This part closes the rear of a robot's elbow joint over its drive board. Heights are from the tops of four pillars inside the joint.

- Pillars: at 45°, 135°, 225° and 315° on a 96 mm circle, each with an M3 thread 8 mm deep.
- Housing: 118 mm outside, wall 4 mm. Its rim slants by 10°, passing the axis at −9.9 mm, and is highest on the 0° side.
- A foam gasket, 2 mm thick when free, lies on the rim and should be squeezed to 1.3 mm.
- Wires arch up to +5.5 mm.
- A guard surrounds the joint at a 61 mm radius and ends at +14 mm.
- People may bump into it, so no sharp edges or proud screws.
- IP54, indoors. 60 a year.

With 60 a year, a mould would never pay, and the slanted edge and inner bosses cost nothing extra in a printed part. So the cap is sintered from PA12 powder and painted.

It is a shell with a 2.5 mm wall, 118 mm across like the housing. Its top stands at +10 mm, which leaves 2 mm over the wires and stays below the guard's end. The edge follows the rim's slant, 1.3 mm off it, so the cap is about 29 mm deep on one side and 8 on the other. A 9 mm radius rounds the top.

Four bosses, 10 mm across, reach down to the pillars. They carry the screws' force, so the gasket's squeeze is set by the shape and not by the fitter. The heads sink 4.5 mm into 6.4 mm counterbores. That leaves 5.5 mm under them, and an M3 × 12 screw gets 6.5 mm of thread.

CAD program (CadQuery, mm):

```python
"""Medium cap. The pillars' tops, from which the brief measures, lie at z = 128."""

from math import cos, radians, sin, tan
import cadquery as cq

CLEAR = {3: 3.4, 4: 4.5, 5: 5.5, 6: 6.6, 8: 9, 10: 11}

# Hollow strain wave gear of the hat type, with its crossed roller output bearing
spline_h = 12
bearing_h = 20
hat_h = 3

# Frameless 48 V servo motor
stack = 23
winding = 5.5

# One size of joint. z runs from the output's seam to the cap, and the side port looks along x.
r = 59
length = 138
port_z = 68
cap_edge = 9
cap_screw_r = 48
cap_screws = (45, 135, 225, 315)
pillar = 40
gear_z = 8

CAP_SLANT = 10
CAP_WALL = 2.5
CAP_GAP = 1.3
PLATE_T = 4

rim_z = port_z + r + 1.5 - r * tan(radians(CAP_SLANT))
race_z = gear_z + spline_h
seat_z = race_z + 1 + bearing_h + hat_h
stack_z = seat_z + winding + 2.5
stack_top = stack_z + stack
plate_z = stack_top + winding + 3.5
pillar_z = plate_z + PLATE_T
pillar_top = pillar_z + pillar
rim = cq.Plane(
    origin=(0, 0, rim_z),
    xDir=(cos(radians(CAP_SLANT)), 0, sin(radians(CAP_SLANT))),
    normal=(-sin(radians(CAP_SLANT)), 0, cos(radians(CAP_SLANT))),
)


def polar(r, angle):
    return r * cos(radians(angle)), r * sin(radians(angle))


def circle_of(r, angles):
    return [polar(r, a) for a in angles]


def cap_body(wall):
    return (
        cq.Workplane("XY", origin=(0, 0, port_z))
        .circle(r - wall)
        .extrude(length - wall - port_z)
        .faces(">Z")
        .edges()
        .fillet(cap_edge - wall)
    )


screws = circle_of(cap_screw_r, cap_screws)

above_rim = cq.Workplane(rim).workplane(offset=CAP_GAP).rect(4 * r, 4 * r).extrude(2 * r)
shell = cap_body(0).cut(cap_body(CAP_WALL)).intersect(above_rim)

bosses = (
    cq.Workplane("XY", origin=(0, 0, pillar_top))
    .pushPoints(screws)
    .circle(5)
    .extrude(length - 1.5 - pillar_top)
)

result = (
    shell.union(bosses)
    .faces(">Z")
    .workplane(origin=(0, 0, length))
    .pushPoints(screws)
    .cboreHole(CLEAR[3], 6.4, length - pillar_top - 5.5, depth=12)
)
```
